- Closes the underside of a removable corner shield, at z 220 above the robot's floor line, round a fixed safety scanner. x and y are distances from the robot's middle; the corner itself lies at negative x and positive y.
- Shield's inner faces: x 428 and y 648, corner radius 63, ramps to its flanges at y 400 and x 226.
- Frame box behind: faces at x 346 and y 568, joined by a 45 degree face from (346, 505) to (283, 568).
- Scanner axis at x 368, y 588. Its window is a cone, radius 50 at z 183 and 40 at z 216.
- To come off, the shield drops 19 and then moves outward along the diagonal.
- A 45 g junction box stands on M3 standoffs at x 377, y 408 and 474.
- Dusty hall air. Yearly need: 800.

Removal shapes this plate. When the shield has dropped 19 mm the plate lies at z 201, where the scanner's window has a radius of about 44.5. A notch 100 mm wide passes it by 5.5 mm each side. It is open toward the frame, so the shield can then leave along the diagonal.

The notch's outer end is round and lies 50 mm beyond the scanner's axis. That leaves a strip 8.8 mm wide at the corner. Alone it would be weak, but it is welded to the shield's skin and forms an angle with it.

The rest follows the neighbours: tight to the shield's inner face for the weld, and 1 to 2 mm clear of the frame box. 2 mm DC01, laser-cut flat, matches the sheet that it is welded to, and both are powder coated together. Two 4.2 mm holes take clinched standoffs.

The model, in FreeCAD:

```python
"""Scanner shield floor. It is drawn at positive x and mirrored at the end, so the finished plate lies at negative x."""

import FreeCAD as App
import Part
from FreeCAD import Vector
from math import radians, sin, tan

SIDE_X, END_Y = 410, 628                         # the waist: faces of hatches and drawers
SKIN = 2                                         # sheet of all covers
BODY_X, BODY_Y, BODY_R = 430, 650, 65
SEAM_X, SEAM_Y = 224, 398
SLOT_Z1 = 220
FLANGE_X, FLANGE_Y = 348, 596                    # where the corner covers' return flanges end
SCANNER_NOTCH = 50
CORE_X, CORE_Y, CORE_CUT = 346, 568, 63          # the corner boxes behind the scanner slot
SCANNER_AT = (368, 588)
JUNCTION_AT = (377, 441)
JUNCTION_PITCH = 66
STANDOFF_HOLE = {3: 4.2, 5: 7.1}
Z = Vector(0, 0, 1)
SIDES = (1, -1)


def outline(points, z):
    """A closed face through points (u, v); a third number rounds that corner."""
    corners = [Vector(p[0], p[1], z) for p in points]
    arcs, stops = [], []
    for i, p in enumerate(points):
        corner = corners[i]
        if len(p) < 3:
            arcs.append(None)
            stops.append((corner, corner))
            continue
        radius = p[2]
        back = (corners[i - 1] - corner).normalize()
        ahead = (corners[(i + 1) % len(corners)] - corner).normalize()
        half = back.getAngle(ahead) / 2
        reach = radius / tan(half)
        start, end = corner + back * reach, corner + ahead * reach
        middle = corner + (back + ahead).normalize() * (radius / sin(half) - radius)
        arcs.append(Part.Arc(start, middle, end).toShape())
        stops.append((start, end))
    edges = []
    for i, arc in enumerate(arcs):
        edges.append(Part.LineSegment(stops[i - 1][1], stops[i][0]).toShape())
        if arc:
            edges.append(arc)
    return Part.Face(Part.Wire(edges))


def panel(u0, u1, v0, v1, radius, z):
    """A rectangle with round corners."""
    return outline([(u0, v0, radius), (u1, v0, radius), (u1, v1, radius), (u0, v1, radius)], z)


def holes(mouths, way, diameter, depth):
    return [Part.makeCylinder(diameter / 2, depth, mouth, way) for mouth in mouths]


def mirrored(piece):
    return piece.mirror(Vector(0, 0, 0), Vector(1, 0, 0))


COVER_LINE = [(FLANGE_X, SEAM_Y), (SIDE_X, SEAM_Y), (BODY_X, SEAM_Y + BODY_X - SIDE_X), (BODY_X, BODY_Y, BODY_R - SKIN),
              (SEAM_X + BODY_Y - END_Y, BODY_Y), (SEAM_X, END_Y), (SEAM_X, FLANGE_Y)]
SCANNER_PLACE = App.Placement(Vector(*SCANNER_AT, 0), App.Rotation(Z, -45))


def corner_plate(z, gap):
    """Plan of the plates above and below the scanner slot, which fill the corner between cover and chassis."""
    e, ramp = SKIN + gap, (SKIN + gap) * tan(radians(22.5))
    return outline([(FLANGE_X, SEAM_Y + e), (SIDE_X - ramp, SEAM_Y + e, 4), (BODY_X - e, COVER_LINE[2][1] + ramp, 4), (BODY_X - e, BODY_Y - e, BODY_R - e),
                    (COVER_LINE[4][0] + ramp, BODY_Y - e, 4), (SEAM_X + e, END_Y - ramp, 4), (SEAM_X + e, CORE_Y + 1),
                    (CORE_X - CORE_CUT + 1, CORE_Y + 1), (FLANGE_X, CORE_Y - CORE_CUT)], z)


JUNCTION_SCREWS = [(JUNCTION_AT[0], JUNCTION_AT[1] + s * JUNCTION_PITCH / 2) for s in SIDES]


def make_shield_floor():
    floor = corner_plate(SLOT_Z1, 0).extrude(Z * SKIN)
    return floor.cut(holes([Vector(*p, SLOT_Z1) for p in JUNCTION_SCREWS], Z, STANDOFF_HOLE[3], SKIN))


floor = make_shield_floor()
notch = SCANNER_NOTCH
slot = panel(-notch, notch, -150, notch, notch - 1, SLOT_Z1).extrude(Z * SKIN)
floor = floor.cut(slot.transformed(SCANNER_PLACE.toMatrix()))

result = mirrored(floor)
Part.show(result)
```
